- A pool cleaner's axle leaves the hull through a fixed, hollow drum. This part closes the drum's outer end and limits the axle's swing.
- Datum: the drum's axis at its rim; depth measured inward (mm).
- Drum: wall 2 thick; bore 123.6 at the rim, narrowing inward by 5.3° a side; floor 120.4 deep. On the floor, 27 above and below the axis, stand two rings of 14.6 bore round holes for 4.2 screws, which hold the drum to the hull.
- Axle: 10 thick, on the drum's axis when straight. It swings level by 7° each way, about a point 182 deep and 20 to one side, and must stop there. A knock on the wheel presses it on the stop with about 60 N.
- The wheel swings past 4 outside the rim.
- The drum floods and must drain.
- Sun, sand, chlorinated water; 48,000 a year.

The screws sit 120 mm down, so the cap brings its own way to them: two hollow posts that reach the drum's floor. They taper from 20.5 to about 14 mm and drop into the rings. The same two screws clamp cap and drum to the hull. Their heads bear on 2.5 mm at the foot of each well.

The axle's slot is 55.6 mm long, so its round ends stop the axle at 7° either way. It is symmetrical, so one cap fits every corner. It is 13 mm high, which leaves 1.5 mm above and below the axle. A wall round the slot, 6 mm deep behind the face, spreads the 60 N.

The face is 2 mm thick and stands 2.2 mm out of the rim, inside the wheel's 4 mm. A skirt centres it in the drum. Two 7 mm holes let water out and air in. ASA stands the sun, and the posts' 1.5° of draft lets the deep mould core release.

CAD program (CadQuery, mm):

```python
"""Drum cap. Closes a drum.

x runs outward along the drum's axis, z up. The drum's rim lies at x = 181.8; x = 0 is level with the point about which the axle swings.
"""

from math import cos, radians, tan
import cadquery as cq

WALL = 2.5
THIN = 2
DRAFT = 0.6
ROOT_R = 0.6
IN = (-1, 0, 0)
AFT = (0, 1, 0)
SIDES = (1, -1)
CLEAR = 4.6
AXLE_D = 10
DRUM_X, DRUM_END, DRUM_SMALL_R, DRUM_LARGE_R = 59.4, 184, 52.5, 64
DRUM_SCREW_Z = 27
SKEW = 7
TRAIL = 20
AXLE_SWING = round(DRUM_END * tan(radians(SKEW)) + (TRAIL + AXLE_D / 2) / cos(radians(SKEW)) - TRAIL, 1)  # of its flank, at the drum caps


def slope(angle):
    return tan(radians(angle))


def post(at, way, d, length, draft=DRAFT):
    """A round post or core pin, d across where it starts, that narrows along its way."""
    cone = cq.Solid.makeCone(d / 2, d / 2 - length * slope(draft), length, cq.Vector(*at), cq.Vector(*way))
    return cq.Workplane(obj=cone)


def pad(plane, w, h, length, draft=DRAFT, r=0):
    """A rib or pocket, w by h on its plane, that narrows along the plane's normal."""
    less = length * slope(draft)
    start = cq.Sketch().rect(w, h)
    end = cq.Sketch().rect(w - 2 * less, h - 2 * less)
    if r:
        start = start.vertices().fillet(r).reset()
        end = end.vertices().fillet(r - less).reset()
    return cq.Workplane(plane).placeSketch(start, end.moved(cq.Location((0, 0, length)))).loft(ruled=True)


def stadium(plane, size, length, draft):
    return pad(plane, *size, length, draft, size[1] / 2 - 0.1)


def facing(x, y, z, way=IN):
    """A plane across x, with its first axis along y."""
    return cq.Plane(origin=(x, y, z), xDir=AFT, normal=way)


def drum_r(x):
    return DRUM_SMALL_R + (DRUM_LARGE_R - DRUM_SMALL_R) * (x - DRUM_X) / (DRUM_END - DRUM_X)


def drum_well(s):
    """A cored well, rounded at its floor."""
    pin = post((DRUM_END, 0, s * DRUM_SCREW_Z), IN, 17, DRUM_END - DRUM_X - THIN - WALL, 1.5)
    return pin.faces("<X").edges().fillet(ROOT_R)


def axle_slot():
    """Its ends stop the steered axle. The axle runs clear of its long sides, since the hull hangs on the pivot."""
    return stadium(facing(DRUM_END + 0.1, 0, 0), (2 * AXLE_SWING, AXLE_D + 3), 8.2, DRAFT)


under_face = DRUM_END - THIN
fit = drum_r(under_face - 6) - THIN - 0.15

cap = (
    cq.Workplane("XY")
    .polyline([
        (DRUM_END, 0), (DRUM_END, DRUM_LARGE_R - 0.8), (DRUM_END - 0.8, drum_r(under_face)), (under_face, drum_r(under_face)), (under_face, fit + 0.4),
        (under_face - 5, fit), (under_face - 5, fit - 1.3), (under_face, fit - 1.5), (under_face, 0),
    ])
    .close()
    .revolve(360, (0, 0, 0), (1, 0, 0))
    .union(stadium(facing(under_face, 0, 0), (2 * AXLE_SWING + 5.6, AXLE_D + 7.6), 6, 1))
)
for s in SIDES:
    cap = cap.union(post((under_face, 0, s * DRUM_SCREW_Z), IN, 20.5, under_face - DRUM_X - THIN, 1.5))

# the roots within the lip, then the one around it
cap = cap.edges(
    cq.selectors.BoxSelector((under_face - 0.1, -fit, -fit), (under_face + 0.1, fit, fit), boundingbox=True)
).fillet(THIN / 2)
cap = cap.edges("%CIRCLE").filter(lambda e: abs(e.radius() - (fit + 0.4)) < 0.01).fillet(ROOT_R)

for s in SIDES:
    cap = cap.union(pad(facing(under_face, 0, s * 13), 1.6, 11, 6))

screw_holes = (
    cq.Workplane("YZ", origin=(DRUM_X, 0, 0))
    .pushPoints([(0, s * DRUM_SCREW_Z) for s in SIDES])
    .circle(CLEAR / 2)
    .extrude(8)
)
face_holes = (
    cq.Workplane("YZ", origin=(under_face - 1, 0, 0))
    .pushPoints([(0, s * 54) for s in SIDES])
    .circle(7 / 2)
    .extrude(4)
)
cap = cap.cut(screw_holes).cut(face_holes)
for s in SIDES:
    cap = cap.cut(drum_well(s))
cap = cap.cut(axle_slot())

result = cap
```
